A digital indicator's spindle needs a guide where it leaves the top of the head. Heights are from the flat top of the head's body.

The body has a 7.00 mm bore, 10.5 mm deep. The spindle is 3.985 mm and slides 12.5 mm; it must not shake, and it is put in from above. Below, it also runs in the 4 mm bore of the stem, which is bonded into the same body. At full lift a rubber ring on the spindle, 6.6 mm across, has to meet this piece exactly 11 mm below the top, with up to 54 N.

A collar on the spindle is 5.3 mm across with a 0.2 mm chamfer. Its lower face is 3.5 mm up when the gauge reads zero. If the spindle drops 0.5 mm further, this piece must catch it. From 5.9 mm up the collar is 6 mm across. In stands, an M7.5 x 0.5 dust cap screws on here. Dry, dusty air; 10,000 pieces a year.

This small piece is bearing, stop and thread at once. Brass C360 turns cleanly and runs dry against a steel spindle, and nickel plating protects the outside.

Seat and bore are cut in one chucking, so they are concentric. The 6.97 mm seat is bonded in the body, and its end at 11 mm stops the rubber ring. The 54 N puts only about 0.2 MPa on the bond. The bond's 0.03 mm gap is twice the spindle's play, so a mandrel through this bore and the stem's must hold the two in line while the compound sets. A 9.7 mm flange sets the height.

The 4 mm bore is nearly 14 mm long and leaves 0.015 mm of play. Above it, a 5.6 mm counterbore takes the collar with 0.15 mm all round. Its floor is a cone that catches the collar's edge after a drop of 0.5 mm, and also leads the spindle in.

The dust cap's thread ends 5 mm up. A relief 1 mm wide, two pitches, gives the threading tool room to run out above the flange.

CAD program (CadQuery, mm):

```python
"""Upper bush. z = 0 is the flange's seat on the body. The M7.5 x 0.5 thread takes the dust cap in stands; otherwise it stays free."""

import cadquery as cq

bore_d = 4
seat_d, seat_play = 7, 0.03  # for retaining compound
bush_flange = (9.7, 1.5)
bush_thread = 7.5
bush_h = 5
bush_seat = 11
bush_relief = (6.8, 1)  # two pitches wide for the threading tool
bush_step = (5.6, 1.8)  # its drilled cone stops the collar and leads the spindle in


def turned(*profile):
    """A solid about z through (diameter, z) points."""
    return (
        cq.Workplane("XZ")
        .polyline([(d / 2, z) for d, z in profile])
        .close()
        .revolve(360, (0, 0), (0, 1))
    )


(flange_d, flange_h), (relief_d, relief_w), (step_d, step_h), seat = bush_flange, bush_relief, bush_step, seat_d - seat_play

result = turned((bore_d, -bush_seat), (seat - 0.5, -bush_seat), (seat, 0.8 - bush_seat), (seat, 0), (flange_d, 0), (flange_d, flange_h),
              (relief_d, flange_h), (relief_d, flange_h + relief_w), (bush_thread, flange_h + relief_w), (bush_thread, bush_h - 0.2),
              (bush_thread - 0.4, bush_h), (step_d, bush_h), (step_d, bush_h - step_h), (bore_d, bush_h - step_h - 0.3 * (step_d - bore_d)))
```
